The core of a toy's clockwork: a part that joins the key's shaft to the mainspring and to the ratchet that drives the main wheel. Along the axis, in mm from midway between the motor plates (key side negative):

- Plates: inner faces at ±8.9, 0.46 thick, holes of 4.2.
- Key shaft: 2 square, passing right through.
- Mainspring: strip 0.2 × 9.525, centred at −3.6; its inner end is a small hook. It is slid on endways from the key side.
- Main wheel: bore 6.7, from 6.05 to 6.81; it turns on your part.
- Ratchet, from 7.77 to 8.02, and its backing washer, to 8.48: both have 5.08 square holes, turn with your part, and must be held on it.

Torque is 79 N·mm from the spring and 0.34 N·m when overwound. A 10 N push on the key acts at −54.6. Oiled once; 30,000 a year.

Journals, spring drum, wheel seat and ratchet square all have to be true to one shaft. A zinc die casting made round the shaft gives them in one piece, and the square wire can't turn in it. The mould parts at the flange.

From the key side:
- A 4.1 journal runs directly in the plate. The push on the key loads it with 10 × (54.6 + 9.1)/18.3 = 35 N, or 35/(4.1 × 0.46) = 19 MPa.
- The drum is 7.6 across and 10.3 long. A slit 1.5 wide takes the spring's hook and is open at the end, so the spring slides in. It starts 2.2 from the axis, just outside the journal, which stays whole.
- A flange of 13 stops the inner coils from drifting toward the main wheel.
- An 8 mm stem forms a shoulder for the wheel, which turns on a 6.6 seat.
- A 5 mm square drives ratchet and washer. Its end is staked out to 6.6 over the washer and holds the stack.
- The second journal ends it.

CAD program (CadQuery, mm):

```python
"""Spring hub. Cast round the arbor: both journals, the drum whose slit takes the mainspring, the main wheel's seat, and the square that drives
the ratchet. The square's end is staked over the arbor washer."""

import math
import cadquery as cq

ARBOR = 2
LEAD_IN = 0.3
FLOAT = 0.12  # end play on each side
PLATE_X = 8.9
MAIN_T = 0.76
JOURNAL_D = 4.1
JOURNAL_L = 2.2
DRUM_D, DRUM_L, DRUM_FLANGE, STEM_D = 7.6, 10.3, (13, 0.8), 8
SEAT_D, SEAT_FLATS, SEAT_R, SEAT_HEAD = 6.6, 5, 0.7, (6.6, 0.3)  # the main wheel's seat, the ratchet's square, and its staked end
DRUM_SLIT_W, DRUM_SLIT_R, DRUM_SLIT_SIDE = 1.5, 2.2, 0.4
RATCHET_T = 0.25
BACKING_T = 0.46
FINGER_L = 6
FINGER_RISE = 9
FINGER_BEND = 2
INSIDE = PLATE_X - FLOAT  # where turning parts end

DRUM_TO = DRUM_L - INSIDE
BACKING_X = INSIDE - SEAT_HEAD[1] - BACKING_T
rise = math.radians(FINGER_RISE)
finger_top = RATCHET_T + FINGER_BEND * (1 - math.cos(rise)) + FINGER_L * math.sin(rise)
MAIN_X = BACKING_X - finger_top - MAIN_T

end, r, flange_to, square_from = INSIDE + JOURNAL_L, JOURNAL_D / 2, DRUM_TO + DRUM_FLANGE[1], BACKING_X - RATCHET_T

hub = (
    cq.Workplane("XZ")
    .polyline([(0, -end), (r, -end), (r, -INSIDE), (DRUM_D / 2 - 0.15, -INSIDE), (DRUM_D / 2, DRUM_TO), (DRUM_FLANGE[0] / 2, DRUM_TO),
               (DRUM_FLANGE[0] / 2, flange_to), (STEM_D / 2 + 0.08, flange_to), (STEM_D / 2, MAIN_X), (SEAT_D / 2, MAIN_X),
               (SEAT_D / 2, square_from), (r, square_from), (r, end), (0, end)])
    .close()
    .revolve(360, (0, 0, 0), (0, 1, 0))
)
hub = hub.faces("<Z or >Z").edges().chamfer(LEAD_IN)
hub = (
    hub.edges("%CIRCLE")
    .filter(lambda e: DRUM_TO - 0.1 < e.Center().z < flange_to + 0.1 and e.radius() < STEM_D / 2 + 0.1)
    .fillet(0.3)
)

square = (
    cq.Workplane("XY", origin=(0, 0, square_from))
    .rect(SEAT_FLATS, SEAT_FLATS)
    .extrude(RATCHET_T + BACKING_T)
    .edges("|Z")
    .fillet(SEAT_R)
)
head = cq.Workplane("XY", origin=(0, 0, INSIDE - SEAT_HEAD[1])).circle(SEAT_HEAD[0] / 2).extrude(SEAT_HEAD[1])
slit = (
    cq.Workplane("XY", origin=(0, 0, -end))
    .center(DRUM_SLIT_R + DRUM_D / 2, DRUM_SLIT_SIDE)
    .rect(DRUM_D, DRUM_SLIT_W)
    .extrude(DRUM_TO + end)
)
arbor = cq.Workplane("XY").rect(ARBOR, ARBOR).extrude(end + 1, both=True).edges("|Z").fillet(0.2)

result = hub.union(square).union(head).cut(slit).cut(arbor)
```
